- Two wheel carriers slide up and down in a robot's base. This part makes them move as one rigid axle.
- Datum: midway between the carriers, in the plane of their tops; x across, y rear, z up (mm).
- Carriers: 30 wide in x, centred at x ±130. Each has four M6 threads, 17 deep, in a 16 x 16 square.
- Load: the tyres stand at x ±212. At worst one carries the whole robot, 834 N.
- Room: a battery's front face stands at y 20; spring washers begin at y ±27. A deck lies 101 above, and the axle rises 11 toward it.
- Dry, dusty interior; 200 a year.

One tyre's load acts 82 mm outside its carrier's centre, so the joint sees at most 834 x 82 = 68 N m. A straight bar on top of both carriers takes this without any shaping.

I saw it from 30 mm square 6061-T6 bar, 290 long, so it ends flush with the carriers' outer sides. It reaches y ±15, which leaves 5 mm to the battery.

The weakest section runs through two 6.6 mm screw holes: (30 - 13.2) x 30²/6 = 2,520 mm³, so 27 N/mm², about a tenth of what the alloy bears. The spare depth gives stiffness, which is the part's purpose.

All eight holes go straight through and are drilled in a jig, so both carriers line up from the same pattern.

The model, in OpenSCAD:

```openscad
// Axle beam. Ties both carriers into one axle, so that the robot leans on the drive wheels' whole track and not on its springs.

$fn = 96;

CARRIER_X = 130;
CARRIER_W = 30;
BEAM = 30;  // square bar
BEAM_SCREWS = [16, 16];
BEAM_L = 2 * CARRIER_X + CARRIER_W;
eps = 0.01;

module grid(x, y) {
    for (a = [-1, 1], b = [-1, 1])
        translate([a * x / 2, b * y / 2, 0])
            children();
}

module drill(diameter, depth) {
    translate([0, 0, -eps])
        cylinder(d = diameter, h = depth + 2 * eps);
}

difference() {
    translate([-BEAM_L / 2, -BEAM / 2, 0])
        cube([BEAM_L, BEAM, BEAM]);

    for (side = [1, -1])
        translate([side * CARRIER_X, 0, 0])
            grid(BEAM_SCREWS[0], BEAM_SCREWS[1])
                drill(6.6, BEAM);
}
```
